A robot's tilting hand hangs in a fork between a reducer on one side and this trunnion on the other, through which two motor leads of 6 and 7 mm, with right-angle plugs of about 26 × 18 mm, pass into the hand. Zero is the seat in the hand, outward positive: the seat is a Ø75 bore 3 deep with four M4 threads on Ø64, a seal for a Ø75 shaft stands in the fork from +9 to +17, and a ball bearing of 75 × 95 × 10 from +19 to +29, whose outer ring slides in the fork. The hand swings ±120° at 250°/s, the bearing is loaded with up to 1.6 kN across the axis, and the 150 robots a year take one each.

The leads come first: a bore of Ø44 lets the plugs through, and its edges are chamfered 2 mm at both ends, because the cables rub there at every swing. With Ø75 outside, a thick ring is left for the screws.

I turn it from hollow C45 bar, with bearing seat and seal track in one chucking, so that the seal runs true. At 250°/s the track moves at only 0.16 m/s, so it needs no hardening, and blackening is enough against rust.

The inner end enters the hand's bore, so the push of 1.6 kN across the axis is carried by the spigot and not by the M4 screws. It acts 24 mm out from the seat, though, and the screws must hold the 38 N m by which it tips the trunnion: that pulls the worst of them with less than 0.4 kN, against a preload of some 4 kN even at grade 8.8. The bearing's seat is 0.012 over Ø75 for a press fit, while the length inboard of it is 0.04 under, so the ring slides over that freely before it is pressed home. A flange of Ø81, 3 mm thick, stops the ring and takes the screw heads. The Ø4.5 holes run the full 32 mm and leave 3 mm of steel outside them.

CAD program (build123d, mm):

```python
"""J5 trunnion. z = 0 is the middle plane of the hand: the brief's zero, the seat, lies at z = -49, and outward is -z."""

import math
from functools import cache
from typing import NamedTuple
from build123d import *

PITCH = {3: 0.5, 4: 0.7, 5: 0.8, 6: 1, 8: 1.25, 10: 1.5, 12: 1.75, 16: 2}
TAP_DRILL = {3: 2.5, 4: 3.3, 5: 4.2, 6: 5, 8: 6.8, 10: 8.5, 12: 10.2, 16: 14}
CLEARANCE = {3: 3.4, 4: 4.5, 5: 5.5, 6: 6.6, 8: 9, 10: 11, 12: 13.5, 16: 17.5}
COUNTERBORE = {4: 8, 5: 9.5, 6: 11, 8: 14, 10: 17.5, 12: 20, 16: 26}
WASHER = {10: (10.5, 20, 2), 12: (13, 24, 2.5)}  # ISO 7089: bore, outside, thickness
LEAD_IN = 0.6  # chamfer of bores and spigots
SLIP = 0.02
FLIP = Rot(180, 0, 0)


def polar(radius, angle):
    return radius * math.cos(math.radians(angle)), radius * math.sin(math.radians(angle))


def circle(d, count, start=0):
    return tuple(polar(d / 2, start + 360 * k / count) for k in range(count))


class Holes(NamedTuple):
    """Like holes along the z of a frame, from the face z to the level `to`.
    kind: drill, flat (flat bottom), ream, tap (blind), through (tapped through) or bore (a seat with a lead-in)."""
    kind: str
    d: float
    at: list
    z: float
    to: float
    frame: Location = Location()

    @property
    def depth(self):
        return abs(self.z - self.to)

    def places(self):
        return [self.frame * Pos(x, y, self.z) * (FLIP if self.to > self.z else Location()) for x, y in self.at]

    def from_behind(self):
        return self._replace(z=self.to, to=self.z)

    def threads(self):
        return [{"male": False, "d": self.d, "pitch": PITCH[self.d], "from": p.position, "to": (p * Pos(0, 0, -self.depth)).position} for p in self.places()]


class Bolts(NamedTuple):
    """Socket screws along z: their heads, or the washers under them, bear at `head`, and their thread takes hold at `joint`."""
    size: int
    length: int
    at: list
    head: float
    joint: float
    washer: bool = False

    @property
    def way(self):
        return 1 if self.head > self.joint else -1

    @property
    def lift(self):
        return WASHER[self.size][2] if self.washer else 0

    def clear(self, frame=Location(), to=None):
        return Holes("drill", CLEARANCE[self.size], self.at, self.head, self.joint if to is None else to, frame)

    def seat(self, face, frame=Location()):
        return Holes("flat", WASHER[self.size][1] + 1 if self.washer else COUNTERBORE[self.size], self.at, face, self.head, frame)

    def tapped(self, frame=Location(), through=None):
        end = self.head - self.way * math.ceil(self.length - self.lift + 1.5 * PITCH[self.size])
        return Holes("tap" if through is None else "through", self.size, self.at, self.joint, end if through is None else through, frame)


class Ring(NamedTuple):
    """A ball bearing or a shaft seal, standing on z."""
    bore: float
    outside: float
    width: float
    z: float

    @property
    def top(self):
        return self.z + self.width

    @property
    def seat(self):
        """The radius of its shaft: k5 to m5."""
        return self.bore / 2 + (0.006 if self.bore > 10 else 0.005)

    @property
    def housing(self):
        """The diameter of its bore: K7."""
        return self.outside - 0.01

    @property
    def sliding(self):
        """The diameter of a bore that it slides in: G6."""
        return self.outside + SLIP


class Reducer(NamedTuple):
    """A bought reducer on its joint's z, from the input side to the output face."""
    rear: float
    seat: float
    flange: float
    front: float
    out: float
    pilot_d: float
    flange_d: float
    body_d: float
    out_d: float
    bore: float
    bearing: tuple = ()  # main bearing, if it has one: width, and how far it reaches into carrier and case
    play: float = SLIP  # a side, off its pilots

    @property
    def way(self):
        return 1 if self.out > self.rear else -1


J5 = Reducer(86, 86, 72, 55, 49, 107, 107, 86, 66, 0, (8, 3, 5))
J5_SUPPORT = Ring(75, 95, 10, -78)
TRUNNION = Bolts(4, 40, circle(64, 4, 45), -81, -J5.out)
TRUNNION_BORE, TRUNNION_FLANGE = 44, 81
TRUNNION_SECTION = [
    (TRUNNION_BORE / 2, TRUNNION.head, 2), (TRUNNION_FLANGE / 2, TRUNNION.head, LEAD_IN), (TRUNNION_FLANGE / 2, J5_SUPPORT.z), (J5_SUPPORT.seat, J5_SUPPORT.z), (J5_SUPPORT.seat, J5_SUPPORT.top),
    (J5_SUPPORT.bore / 2 - SLIP, J5_SUPPORT.top + 1), (J5_SUPPORT.bore / 2 - SLIP, TRUNNION.joint, 1), (TRUNNION_BORE / 2, TRUNNION.joint, 2)]


def chamfered(points):
    """The corners of a section, with each third number turned into a chamfer."""
    out = []
    for before, corner, after in zip(points[-1:] + points[:-1], points, points[1:] + points[:1]):
        if len(corner) == 2:
            out.append(corner)
            continue
        for other in (before, after):
            share = corner[2] / math.dist(corner[:2], other[:2])
            out.append(tuple(c + (o - c) * share for c, o in zip(corner[:2], other[:2])))
    return out


def rounded(points):
    """A polygon; a third number is the radius of that corner."""
    flat = [p[:2] for p in points]
    area = sum(a[0] * b[1] - a[1] * b[0] for a, b in zip(flat, flat[1:] + flat[:1]))
    with BuildSketch() as sketch:
        Polygon(*(flat if area > 0 else flat[::-1]), align=None)
        for x, y, radius in (p for p in points if len(p) == 3):
            fillet(sketch.vertices().sort_by_distance((x, y, 0))[0], radius)
    return sketch.sketch


def turned(points):
    return Plane.XZ * rounded(chamfered(points))


@cache
def hole_shape(kind, d, depth):
    """The room that one hole takes, from z = 0 down. Threads are plain, over a tap drill that runs two pitches on."""
    wall = [(d / 2, 0), (d / 2, -depth)]
    if kind == "bore":
        wall = [(d / 2 + LEAD_IN, 0), (d / 2, -LEAD_IN), (d / 2, -depth)]
    if kind == "tap":
        wall += [(TAP_DRILL[d] / 2, -depth), (TAP_DRILL[d] / 2, -depth - 2 * PITCH[d])]
    with BuildPart() as hole:
        revolve(turned([(0, 0), *wall, (0, wall[-1][1])]), Axis.Z)
    return hole.part


def drill(*groups):
    for holes in groups:
        with Locations(*holes.places()):
            add(hole_shape(holes.kind, holes.d, holes.depth), mode=Mode.SUBTRACT)


with BuildPart() as trunnion:
    revolve(turned(TRUNNION_SECTION), Axis.Z)
    drill(TRUNNION.clear())

result = trunnion.part
```
